Keep rain and dust out of an electrics box at the joint of its lid. The box's rim is 1,284 mm long and 274 mm wide outside, flat, and 30 mm broad along the sides and 40 mm at the ends. Eight knobs hold the lid. Measured from the middle of the rim, they stand 247 and 596 mm out along the length and 120 mm across, and their 12 mm shoulders stop the lid 2 mm above the rim. The lid comes off for service and the seal must stay behind on the box. The vehicle shakes and is out in all weathers. Two a year are enough.

The knobs leave a fixed gap of 2 mm, so the seal has to be thicker than that and soft enough for a thin lid to press. Closed-cell foam of 3 mm is squeezed by a third at the knobs and soaks up no water. An adhesive back keeps it on the rim when the lid is lifted.

I make it one frame, laser cut from sheet, because joints at the corners would be the first places to leak. Its outer edge lies 4 mm inside the box's edge, and its inner edge follows the mouth, 1,204 × 214 mm. That gives a band 26 mm wide along the sides and 36 mm at the ends.

The knobs stand in the middle of the side bands. Their holes are 13 mm, which clears the shoulders and leaves 6.5 mm of foam on both sides, so the seal runs on past each knob without a break.

Under a plain lid the seal wouldn't be tight at the ends. There the lid is flat 1.9 mm aluminium without a lip, and spans 240 mm from knob to knob. Soft foam squeezed by a third pushes back with about 20 kPa, or 0.72 N/mm on a band 36 mm wide. That would bow a 100 mm wide strip of the lid (I = 57 mm⁴) by 5 × 0.72 × 240⁴ / (384 × 70,000 × 57) = 7.8 mm, and there is only 1 mm of squeeze to lose, so midway between the knobs the foam would hardly be pressed and rain could get in. I therefore ask the lid's designer for an aluminium flat bar of 25.4 × 9.53 mm, 200 mm long, stitch welded across the lid's top 6 mm in from each end. An upright angle would be stiffer, but the lid's top lies 980 mm above the ground and the vehicle's height is 990 mm. The bars stop 20 mm short of the knobs' middles, so that fingers can still turn the knobs. With a bar's 1,830 mm⁴ the bow falls to 0.24 mm, and the 20 mm of bare sheet at each end of the bar add 0.05 mm, so about 0.7 mm of squeeze is left midway. The box mustn't go out in the rain until its lid has both bars. The seal itself stays as it is.

CAD program (build123d, mm):

```python
"""Lid gasket."""

from build123d import *

BOX_L = 1284
BOX_W = 274
BOX_FLANGE = 30
LEDGE_W = 40
GASKET_T = 3
KNOB_SHOULDER = 12
KNOB_X, KNOB_Y = (-596, -247, 247, 596), 120


def holes(d, spots):
    """Round holes in the sketch that is open."""
    with Locations(*spots):
        Circle(d / 2, mode=Mode.SUBTRACT)


KNOB_SPOTS = [(x, y) for y in (-KNOB_Y, KNOB_Y) for x in KNOB_X]
MOUTH_W = BOX_W - 2 * BOX_FLANGE

with BuildPart() as gasket:
    with BuildSketch():
        RectangleRounded(BOX_L - 8, BOX_W - 8, 6)
        RectangleRounded(BOX_L - 2 * LEDGE_W, MOUTH_W, 3, mode=Mode.SUBTRACT)
        holes(KNOB_SHOULDER + 1, KNOB_SPOTS)
    extrude(amount=GASKET_T)

result = gasket.part
```
